This plate closes the top of a driverless truck's frame and carries its mast and tiller. It must come off for service and return to the same place. x is from the centre line, y from the nose, in mm.

Below: two 20 mm webs at x ±177, y 76 to 360, with M8 threads at y 125, 230 and 335 and a 6 mm dowel each at y 280.

Above: the mast's foot, with M8 screws at (±130, 358) and (±130, 422) and 6 mm dowels at (±130, 390). The tiller's 62 mm barrel passes at (0, 265), with four M8 screws on a 90 mm circle at 30, 150, 210 and 330°. Cable clamps take M5 at (±150, 144) and (±150, 206). A rear sheet stands at y 438.

The 420 kg truck may hang from two rings behind the rear sheet, which pull up at about (±167, 470) on blocks welded on at (±167, 423). A hand pulls the tiller with 400 N, 640 mm up. Yearly need: 300.

Hanging the truck is the hard case, because the rings pull up about 135 mm behind the last screws. Each carries 2.06 kN, so half the plate sees 278 Nm. At 178 × 15 mm, beside a screw's hole, that is about 42 MPa, which leaves ample room for a jerk.

The 15 mm thickness comes from the threads: mast and tiller screws go straight into the plate, with no nuts underneath that a fitter couldn't reach.

I laser cut the outline, 374 × 347 mm, from S355, and drill and ream the holes in a jig. The hole for the barrel is 62.5 mm, so it centres the barrel to 0.25 mm and never jams. The screws only clamp it, as they have 0.5 mm of play all round in the 9 mm holes of its flange.

The plate returns to its place on two dowels. One sits in a round 6.03 mm hole. The other has a milled slot, 9 mm long, that points at the first, so a small error in the webs' spacing can't stop the plate from going on.

CAD program (build123d, mm):

```python
"""Top plate."""

from math import cos, radians, sin
from build123d import *

REAR = 440
SWIVEL_Y = 265
WEB_X = 167
WEB_T = 20
WEB_OUT, WEB_MID = WEB_X + WEB_T, WEB_X + WEB_T / 2
TOP_T = 15
BULKHEAD_T = 2
BACK = REAR - BULKHEAD_T
TOP_SCREWS_Y = (125, 230, 335)
FOOT_SCREWS = [(x, y) for x in (-130, 130) for y in (358, 422)]
FRAME_DOWEL, TOP_DOWEL_Y, FOOT_DOWELS = (6, 20), 280, [(x, 390) for x in (-130, 130)]  # the mast and its sensors go back where they were
TOP_DOWELS, DOWEL_SLOT = [(x, TOP_DOWEL_Y) for x in (WEB_MID, -WEB_MID)], 9  # the second dowel of a pair stands in a slot that points at the first
HARNESS_SCREWS = (-31, 31)
TOP_LANE = (150, 175)
CLEAR = {3: 3.4, 4: 4.5, 5: 5.5, 6: 6.6, 8: 9, 10: 11, 12: 13.5}
DOWEL_PRESS = 0.02
DOWEL_SLIP = 0.03
SIDES = (1, -1)


def polar(r, angle, about=(0, 0)):
    return about[0] + r * cos(radians(angle)), about[1] + r * sin(radians(angle))


def circle_of(pcd, angles, about=(0, 0)):
    return [polar(pcd / 2, a, about) for a in angles]


def mirrored(*corners):
    """A whole outline from its right half."""
    return [*corners, *[(-c[0], *c[1:]) for c in corners[::-1] if c[0]]]


def polygon(corners):
    """A face through corners (x, y) or (x, y, radius)."""
    face = Face(Wire.make_polygon([c[:2] for c in corners]))
    for x, y, r in (c for c in corners if len(c) == 3):
        face = face.fillet_2d(r, [face.vertices().sort_by_distance((x, y, 0))[0]])
    return face if face.normal_at().Z > 0 else -face


def outline(*corners, mode=Mode.ADD):
    add(polygon(corners), mode=mode)


def holes(d, spots):
    with Locations(*spots):
        Circle(d / 2, mode=Mode.SUBTRACT)


HOUSING_SCREWS = circle_of(90, (30, 150, 210, 330))


def shifted(spots, by):
    return [(x + by[0], y + by[1]) for x, y in spots]


def dowel_seats(spots, slotted):
    """A reamed hole for the first dowel, and a milled slot for the second."""
    holes(FRAME_DOWEL[0] + DOWEL_SLIP, spots[:1])
    if slotted:
        with Locations(spots[1]):
            SlotOverall(DOWEL_SLOT, FRAME_DOWEL[0] + DOWEL_SLIP, mode=Mode.SUBTRACT)


TOP_SCREWS = [(s * WEB_MID, y) for s in SIDES for y in TOP_SCREWS_Y]
slotted = True

with BuildPart() as plate:
    with BuildSketch():
        outline(*mirrored((WEB_OUT, 90, 12), (WEB_OUT, BACK - 1, 6)))
        holes(CLEAR[8], TOP_SCREWS)
        holes(8, FOOT_SCREWS + shifted(HOUSING_SCREWS, (0, SWIVEL_Y)))
        holes(62.5, [(0, SWIVEL_Y)])
        holes(5, [(s * TOP_LANE[0], TOP_LANE[1] + u) for s in SIDES for u in HARNESS_SCREWS])
        dowel_seats(TOP_DOWELS, slotted)
        holes(FRAME_DOWEL[0] - DOWEL_PRESS, FOOT_DOWELS)
    extrude(amount=TOP_T)

result = plate.part
```
